This is the left half of a tailless slope glider's wing: 300 a year, for a 420 g aircraft that must glide hands off near 9 m/s and survive knocks. Measured in mm from the nose at the centre joint (x outboard, y aft, z up), the other half butts at x 0, a fin closes the tip at x 600 from y 351, and an elevon hinges from (194, 353) to (600, 503), swinging 24.4° each way. Carbon strips of 5 × 1 stiffen both skins, one 500 long from y 99 at 26.6° sweep and one 330 long centred at y 183; underneath sit a 29 × 13 × 30 servo with its shaft leaving at (211, 168, −0.5), a landing guard at x 224 and, astride the joint, lead (58 × 19 × 10, y 41), receiver (28 × 19 × 11, from y 58) and battery (58 × 31 × 13, from y 124). The elevon hangs on glass-fibre tape, 25 × 0.15, glued along the top skin. A pushrod runs aft from the servo's arm at x 215, the battery's balance plug lies at x 54, an aerial 31 long runs outboard and aft at 45° from (79, 68), and foam lids 4 thick close the bays.

Knocks call for a foam that springs back, so the half is solid EPP. It is routed from block on both sides, since the pockets rule out a plain hot-wire cut.

Chords of 360, 299 and 222 mm give 17 dm² per half, enough for the slow glide. The section is reflexed, because there is no tail to hold the nose up. The trailing edge rises 4 mm from root to tip as washout, and is 5 mm thick so that the foam doesn't tear.

The strips stand on edge in slits 1 mm wide and about 5 mm deep. All equipment pockets open downwards, which leaves only slits in the top skin. The servo pocket's floor is at z 6, with about 5 mm of foam above it at the thinnest place.

The elevon's notch has a flank that starts at 13°. With a matching flank on the elevon it opens 26°, more than the travel. A 3 mm slit frees the elevon's inboard end.

The part in FreeCAD (millimetres):

```python
"""Left wing."""

import math

import FreeCAD as App
import Part
from FreeCAD import Vector

TOP, UNDER = 1, -1
HALF_SPAN = 600
KINK_X = 194
TIP_LE = 351
STATIONS = [(0, 360, -2), (KINK_X, 412, 0.5), (HALF_SPAN, 573, 2)]  # x, y of the trailing edge, z of its underside (washout)
TE_THICK = 5
FOIL = {TOP: (0, 0.016, 0.037, 0.054, 0.068, 0.077, 0.057, -0.008, 0),
        UNDER: (0, -0.013, -0.025, -0.032, -0.028, -0.020, -0.013, -0.033, 0)}
FIN_DEPTH = 25
CHORD_Z = FIN_DEPTH  # it rests on its fins and guards
HINGE_IN_Y, HINGE_OUT_Y = 353, 503
WEB_THICK = 0.15
HINGE_GAP = 1.5  # under the tape
NOTCH_ANGLE, NOTCH_R = 13, 50  # each flank of the notch under the hinge
SLIT_W, SLIT_Y = 3, 347
STRIP_H, STRIP_W = 5, 1
LONG_STRIP, SHORT_STRIP = 500, 330
APEX_Y, STRIP_SWEEP = 99, 26.6
CROSS_Y = 183
STRIP_SINK = {TOP: 0.4, UNDER: 0.7}  # the swept strips' ends, so that their middles lie flush
SERVO_L, SERVO_W, SERVO_H = 29, 13, 30
SERVO_SHAFT_END = 6.5
LUG_SPAN = 40
LUG_DOWN = 8.5
SERVO_X, SERVO_Y, SERVO_Z = 211, 168, -0.5  # where the shaft leaves the case
SERVO_FLOOR = SERVO_Z + SERVO_W / 2
LEAD_ROOM, ARM_ROOM_X, ARM_ROOM_Y = 3, 8, 28
TROUGH_L, TROUGH_FLOOR = 32, -6  # the clevis rises to the skin as the arm swings aft
POCKET_R = 2
GUARD_X = 224
GUARD_R = 19
GUARD_THICK = 3
GUARD_FLANGE_W = 8
GUARD_FLANGE_THICK = 2
GUARD_TONGUE = 10
GUARD_Z = GUARD_R - CHORD_Z
BAY_FLOOR, BAY_R = 8, 5
RADIO_BAY = (37, 58, 92)  # half width, front, back
BATTERY_BAY, BATTERY_FLOOR = (32, 123, 158), 12.5  # inside the spar frame, well behind the nose and its lead
PLUG_WELL = (26, 73, 142, 176)  # x from, x to, front, back: at each end of the battery, with 16 for a finger on both sides of the plug
LID_LEDGE = 3
LID_STRIP_WALL = 5
SCOOP_L, SCOOP_W, SCOOP_LAP = 27, 22, 8  # a blind finger well, which reaches under a lid's left end
RADIO_LID = (RADIO_BAY[0] + LID_LEDGE + SCOOP_LAP, RADIO_BAY[1] - LID_LEDGE, RADIO_BAY[2] + LID_LEDGE, -4.5)  # half width, front, back, z of the ledge
BATTERY_LID = (PLUG_WELL[1] + LID_LEDGE + SCOOP_LAP, BATTERY_BAY[1] - LID_LEDGE, PLUG_WELL[3] + LID_LEDGE, -5)
RADIO_SCOOP_Y, BATTERY_SCOOP_Y = 79, 165
POWER_X = 54
LEAD_W, LEAD_FLOOR, LEAD_Y = 3, 1.5, 90  # the servo leads run beside the swept strips, ahead of them
POWER_FLOOR = 6.5  # the power leads lie deeper
AERIAL_X, AERIAL_Y, AERIAL_L, AERIAL_W, AERIAL_FLOOR = 73, 62, 39, 1.5, -0.8
WEIGHT, WEIGHT_Y, WEIGHT_FLOOR, WEIGHT_COUNT = (58, 19, 5), 41, 7, 2
THROUGH = 40


def station(x):
    """Leading edge, chord and height of the trailing edge's underside at x."""
    (x0, te0, rise0), (x1, te1, rise1) = STATIONS[:2] if x <= KINK_X else STATIONS[1:]
    share = (x - x0) / (x1 - x0)
    nose = TIP_LE * x / HALF_SPAN
    return nose, te0 + (te1 - te0) * share - nose, rise0 + (rise1 - rise0) * share


def foil_poles(x, face):
    """Bezier poles (y, z) of one face of the section at x; its parameter is the root of the chord fraction."""
    nose, chord, rise = station(x)
    n = len(FOIL[face]) - 1
    shares = [i * (i - 1) / (n * (n - 1)) for i in range(n + 1)]
    return [(nose + chord * u, chord * v + (rise + TE_THICK * (face == TOP)) * u) for u, v in zip(shares, FOIL[face])]


def foil_point(x, t, face):
    poles = foil_poles(x, face)
    n = len(poles) - 1
    weights = [math.comb(n, i) * t**i * (1 - t) ** (n - i) for i in range(n + 1)]
    return Vector(x, *(sum(w * p[k] for w, p in zip(weights, poles)) for k in (0, 1)))


def on_skin(x, y, face):
    nose, chord, _ = station(x)
    return foil_point(x, math.sqrt((y - nose) / chord), face)


def notch_flank(depth):
    """Half the notch's width at that depth under the hinge."""
    start = math.radians(NOTCH_ANGLE)
    return HINGE_GAP / 2 + NOTCH_R * (math.cos(start) - math.cos(math.asin(math.sin(start) + depth / NOTCH_R)))


def frame(origin, along, normal):
    """The placement with x along one vector and z along the other."""
    return App.Placement(origin, App.Rotation(along, normal.cross(along), normal, "XZY"))


def strip_frame(a, b, face):
    """A strip's place: x along its outer edge from a to b, y into the foam."""
    along = (b - a).normalize()
    return frame(a, along, along.cross(Vector(0, 0, -face)))


def swept_strip_frame(face):
    sweep = math.radians(STRIP_SWEEP)
    ends = [on_skin(s * math.cos(sweep), APEX_Y + s * math.sin(sweep), face) for s in (STRIP_W / 2, STRIP_W / 2 + LONG_STRIP)]
    return strip_frame(*(p - Vector(0, 0, face * STRIP_SINK[face]) for p in ends), face)


def cross_strip_frame(face):
    z = sum(on_skin(x, CROSS_Y, face).z for x in (0, SHORT_STRIP / 4, SHORT_STRIP / 2)) / 3
    return strip_frame(Vector(-SHORT_STRIP / 2, CROSS_Y, z), Vector(SHORT_STRIP / 2, CROSS_Y, z), face)


def elevon_frame():
    """An elevon's own frame: x along the hinge, y aft."""
    along = (HINGE_OUT - HINGE_IN).normalize()
    return frame(HINGE_IN, along, along.cross(Vector(0, 0, 1).cross(along)))


HINGE_IN, HINGE_OUT = (on_skin(x, y, TOP) + Vector(0, 0, WEB_THICK / 2) for x, y in ((KINK_X, HINGE_IN_Y), (HALF_SPAN, HINGE_OUT_Y)))
STRIP_SLOPE = math.tan(math.radians(STRIP_SWEEP))
CROSS_MEET = (CROSS_Y - APEX_Y) / STRIP_SLOPE
SERVO_MID_Y = SERVO_Y + SERVO_SHAFT_END - SERVO_L / 2
AERIAL_END = (AERIAL_X + AERIAL_L / math.sqrt(2), AERIAL_Y + AERIAL_L / math.sqrt(2))
LEAD_KNEE = ((SERVO_Y - LEAD_Y) / STRIP_SLOPE, SERVO_Y)
POWER_KNEE = (POWER_X, LEAD_Y + POWER_X * STRIP_SLOPE)
WEIGHT_LID = (WEIGHT[0] / 2, WEIGHT_Y - WEIGHT[1] / 2, WEIGHT_Y + WEIGHT[1] / 2)


def oblong(x0, x1, y0, y1):
    return [(x0, y0), (x1, y0), (x1, y1), (x0, y1)]


def centred(half, front, back):
    return oblong(-half, half, front, back)


def shouldered(half, front, back):
    """A centred oblong whose front corners are cut to follow the swept strips."""
    apex = APEX_Y + LID_STRIP_WALL
    side = [((front - apex) / STRIP_SLOPE, front), (half, apex + half * STRIP_SLOPE), (half, back)]
    return [*side, *((-x, y) for x, y in side[::-1])]


def scoop(lid, y):
    return oblong(lid[0] - SCOOP_LAP, lid[0] - SCOOP_LAP + SCOOP_L, y - SCOOP_W / 2, y + SCOOP_W / 2)


BAYS = {
    "radio lid": (centred(*RADIO_LID[:3]), BAY_R, RADIO_LID[3]),
    "radio": (centred(*RADIO_BAY), BAY_R, BAY_FLOOR),
    "battery lid": (shouldered(*BATTERY_LID[:3]), BAY_R, BATTERY_LID[3]),
    "battery": (centred(*BATTERY_BAY), BAY_R, BATTERY_FLOOR),
    "plug well": (oblong(*PLUG_WELL), BAY_R, BAY_FLOOR),
}
SCOOPS = {  # left half only
    "finger well of the radio lid": (scoop(RADIO_LID, RADIO_SCOOP_Y), BAY_R, BAY_FLOOR),
    "finger well of the battery lid": (scoop(BATTERY_LID, BATTERY_SCOOP_Y), BAY_R, BAY_FLOOR),
}
POCKETS = {
    "trim weights": (centred(*WEIGHT_LID), POCKET_R, WEIGHT_FLOOR),
    "servo case": (oblong(SERVO_X - SERVO_H - LEAD_ROOM, SERVO_X + POCKET_R, SERVO_MID_Y - SERVO_L / 2, SERVO_MID_Y + SERVO_L / 2), POCKET_R, SERVO_FLOOR),
    "servo arm": (oblong(SERVO_X - POCKET_R, SERVO_X + ARM_ROOM_X, SERVO_Y - ARM_ROOM_Y / 2, SERVO_Y + ARM_ROOM_Y / 2), POCKET_R, SERVO_FLOOR),
    "clevis trough": (oblong(SERVO_X, SERVO_X + ARM_ROOM_X, SERVO_Y, SERVO_Y + TROUGH_L), POCKET_R, TROUGH_FLOOR),
    "guard flange": (oblong(GUARD_X - 0.5, GUARD_X + GUARD_THICK + GUARD_FLANGE_W, SERVO_Y - GUARD_R - POCKET_R, SERVO_Y + GUARD_R + POCKET_R), POCKET_R, GUARD_Z + GUARD_FLANGE_THICK),
}
LUG_X = SERVO_X - LUG_DOWN - LEAD_W / 2
SLOTS = {
    "servo lugs": ((LUG_X, SERVO_MID_Y - LUG_SPAN / 2), (LUG_X, SERVO_MID_Y + LUG_SPAN / 2), LEAD_W, SERVO_FLOOR),
    "leads, out of the radio bay": ((0, LEAD_Y), POWER_KNEE, LEAD_W, POWER_FLOOR),
    "servo lead": (POWER_KNEE, LEAD_KNEE, LEAD_W, LEAD_FLOOR),
    "servo lead, into the pocket": (LEAD_KNEE, (SERVO_X - SERVO_H - LEAD_ROOM + 1, SERVO_Y), LEAD_W, LEAD_FLOOR),
    "guard tongue": ((GUARD_X + GUARD_THICK / 2, SERVO_Y - GUARD_R), (GUARD_X + GUARD_THICK / 2, SERVO_Y + GUARD_R), GUARD_THICK, GUARD_Z + GUARD_FLANGE_THICK + GUARD_TONGUE),
    "aerial lead": ((RADIO_BAY[0] - BAY_R, AERIAL_Y), (AERIAL_X, AERIAL_Y), AERIAL_W, AERIAL_FLOOR),
    "aerial": ((AERIAL_X, AERIAL_Y), AERIAL_END, AERIAL_W, AERIAL_FLOOR),
}


def rounded_pocket(corners, radius, floor):
    """A prism with rounded upright edges, from the floor down."""
    points = [Vector(x, y, floor) for x, y in corners]
    block = Part.Face(Part.makePolygon(points + points[:1])).extrude(Vector(0, 0, -THROUGH))
    upright = [e for e in block.Edges if e.BoundBox.ZLength > THROUGH / 2]
    return block.makeFillet(radius, upright)


def slot(a, b, width, floor, depth=THROUGH):
    """A round-ended prism about the line from a to b, from the floor down."""
    a, b = Vector(a[0], a[1], floor), Vector(b[0], b[1], floor)
    ahead = (b - a).normalize() * (width / 2)
    aside = Vector(-ahead.y, ahead.x, 0)
    outline = Part.Wire([
        Part.LineSegment(a - aside, b - aside).toShape(),
        Part.Arc(b - aside, b + ahead, b + aside).toShape(),
        Part.LineSegment(b + aside, a + aside).toShape(),
        Part.Arc(a + aside, a - ahead, a - aside).toShape(),
    ])
    return Part.Face(outline).extrude(Vector(0, 0, -depth))


def bezier(x, poles):
    curve = Part.BezierCurve()
    curve.setPoles([Vector(x, y, z) for y, z in poles])
    return curve.toShape()


def wing_skin():
    """The outer shape of the left half: two ruled panels."""
    sections = []
    for x, _, _ in STATIONS:
        top, under = foil_poles(x, TOP), foil_poles(x, UNDER)
        tail = Part.LineSegment(Vector(x, *top[-1]), Vector(x, *under[-1])).toShape()
        sections.append(Part.Wire([bezier(x, top), tail, bezier(x, under[::-1])]))
    return Part.makeLoft(sections, True, True)


def behind_flank():
    """All that lies behind the notch's front flank, in the elevon's frame."""
    start, middle, end = (Vector(-HALF_SPAN, -notch_flank(depth), -depth) for depth in (-4, 7, 18))
    flank = Part.Arc(start, middle, end).toShape()
    rest = Part.makePolygon([end, Vector(-HALF_SPAN, 3 * THROUGH, end.z), Vector(-HALF_SPAN, 3 * THROUGH, start.z), start])
    return Part.Face(Part.Wire([flank, *rest.Edges])).extrude(Vector(2 * HALF_SPAN, 0, 0))


def strip_slit(place, start, end):
    """A round-ended slit for a strip that lies in that place."""
    slit = slot((start, 0), (end, 0), STRIP_W, STRIP_H, 2 * STRIP_H)
    upright = App.Placement(Vector(0, 0, 0), App.Rotation(Vector(1, 0, 0), 90))
    return slit.transformed((place * upright).toMatrix())


outboard = Part.makeBox(HALF_SPAN, 2 * HALF_SPAN, 4 * THROUGH, Vector(KINK_X + SLIT_W / 4, 0, -2 * THROUGH))
elevon_room = behind_flank().transformed(elevon_frame().toMatrix()).common(outboard)

wing = wing_skin()
wing = wing.cut(slot((KINK_X, SLIT_Y), (KINK_X, HINGE_OUT_Y), SLIT_W, THROUGH, 2 * THROUGH))
wing = wing.cut(elevon_room)
for face in (TOP, UNDER):
    wing = wing.cut(strip_slit(swept_strip_frame(face), -STRIP_H, LONG_STRIP))
    wing = wing.cut(strip_slit(cross_strip_frame(face), 0, SHORT_STRIP / 2 + CROSS_MEET))
for corners, radius, floor in (BAYS | SCOOPS | POCKETS).values():
    wing = wing.cut(rounded_pocket(corners, radius, floor))
for a, b, width, floor in SLOTS.values():
    wing = wing.cut(slot(a, b, width, floor))

result = wing.removeSplitter()
Part.show(result)
```
